One part, two jobs, 200 a year: it holds the sensor that sees a carton arrive at a conveyor's end stop, and it covers the first two chain sprockets.

Datum: the face of the end stop's plate (X = 0; the pad that cartons meet stands 28 mm in front of it), the rail's inner face (Y = 0, positive into the lane) and the rail's top (Z = 0). The rail's top flange runs from Y = 0 to -36. It has M5 nuts at X = 132 and 168, Y = -18, and a cable grommet at X = 71, Y = -18. The roller axes are at X = 34.6, 120.3 and 206, Z = -33; their sprockets fill Y = 4 to 41, and the 50 mm tubes start at Y = 46. A tray wall stands at Y = 73, up to Z = -15. The next guard starts at X = 186.

The sensor is 12 mm thick. Its back goes against a face at X = 112, with two M3 screws at Y = -18, Z = 27 and 45. It must survive a knock of 100 N.

Cover and sensor holder share the same two screws, so I make them from one blank of 3 mm stainless 304, laser-cut and folded. It needs no paint.

The cover runs level with the rail's top from X = 2 to 184 and reaches Y = 78. There a lip turns down 24 mm and overlaps the tray's wall by 9 mm. Arcs of 54 mm diameter in the lip clear the roller tubes by 2 mm.

The sensor stands on a tab folded up at X = 112, 54 mm high and 28 mm wide, with 3.4 mm holes for its screws. A knock of 100 N at the sensor's height bends its root by about 3.6 N m, or 86 MPa.

Between the stop and the tab the cover is cut away outside the rail's inner face, so the sensor and its cable's grommet have room.

The part in CadQuery (millimetres):

```python
"""Sensor bracket. Carries the carton sensor, and covers the first two sprockets.
Here X = 0 is the third roller's axis, 206 mm from the face of the end stop's plate; Y and Z are the brief's."""

import cadquery as cq

CLEAR = {3: 3.4, 4: 4.5, 5: 5.5, 6: 6.6, 8: 9, 10: 11, 12: 13.5, 16: 17.5, 20: 22}
CHAIN_PITCH = 9.525
ROLLER_D = 50
ROLLER_Z = 485
ROLLER_PITCH = 9 * CHAIN_PITCH
ROLLER_X = [(k - 2) * ROLLER_PITCH for k in range(3)]
BED_X0 = -198
RAIL_Z1 = 518
RAIL_W = 36
END_PLATE_T = 8
GUARD_X0 = -20
GUARD_Y = (4 - RAIL_W, 78)
GUARD_LIP = 24
COMB_D = ROLLER_D + 4
ROD_Z = 554
SENSOR_WALL = -94
SENSOR_H = 54
SENSOR_T = 3

SENSOR_SCREWS = [(x, -RAIL_W / 2) for x in (SENSOR_WALL + 20, GUARD_X0 - 18)]
AXLE_LEVEL = ROLLER_Z - RAIL_Z1


def guard(x0, x1, t):
    """Lies on the near rail over the sprockets; its lip reaches down between the rollers."""
    y0, y1 = GUARD_Y
    return (
        cq.Workplane("YZ", origin=(x0, 0, 0))
        .moveTo(y1, -GUARD_LIP)
        .lineTo(y1, -t)
        .tangentArcPoint((y1 - 2 * t, t), relative=False)
        .lineTo(y0, t)
        .lineTo(y0, 0)
        .lineTo(y1 - 2 * t, 0)
        .tangentArcPoint((y1 - t, -t), relative=False)
        .lineTo(y1 - t, -GUARD_LIP)
        .close()
        .extrude(x1 - x0)
        .copyWorkplane(cq.Workplane("XZ", origin=(0, y1, 0)))
        .pushPoints([(x, AXLE_LEVEL) for x in ROLLER_X])
        .circle(COMB_D / 2)
        .cutThruAll()
    )


SENSOR_HOLES = [(-RAIL_W / 2, ROD_Z - RAIL_Z1 + s * 9) for s in (-1, 1)]

t, root = SENSOR_T, SENSOR_WALL + 3 * SENSOR_T
x0, y0 = BED_X0 - END_PLATE_T + 2, GUARD_Y[0]

opening = cq.Workplane("XY", origin=(x0, y0, 0)).box(root - x0, -y0, t, centered=False)

wall = (
    cq.Workplane("XZ", origin=(0, y0, 0))
    .moveTo(SENSOR_WALL, SENSOR_H)
    .lineTo(SENSOR_WALL, 2 * t)
    .tangentArcPoint((SENSOR_WALL + 2 * t, 0), relative=False)
    .lineTo(root + t, 0)
    .lineTo(root + t, t)
    .lineTo(SENSOR_WALL + 2 * t, t)
    .tangentArcPoint((SENSOR_WALL + t, 2 * t), relative=False)
    .lineTo(SENSOR_WALL + t, SENSOR_H)
    .close()
    .extrude(y0 + 4)
)

result = (
    guard(x0, GUARD_X0 - 2, t)
    .cut(opening)
    .union(wall)
    .copyWorkplane(cq.Workplane("XY"))
    .pushPoints(SENSOR_SCREWS)
    .circle(CLEAR[5] / 2)
    .cutThruAll()
    .copyWorkplane(cq.Workplane("YZ", origin=(SENSOR_WALL, 0, 0)))
    .pushPoints(SENSOR_HOLES)
    .circle(CLEAR[3] / 2)
    .cutThruAll()
)
```
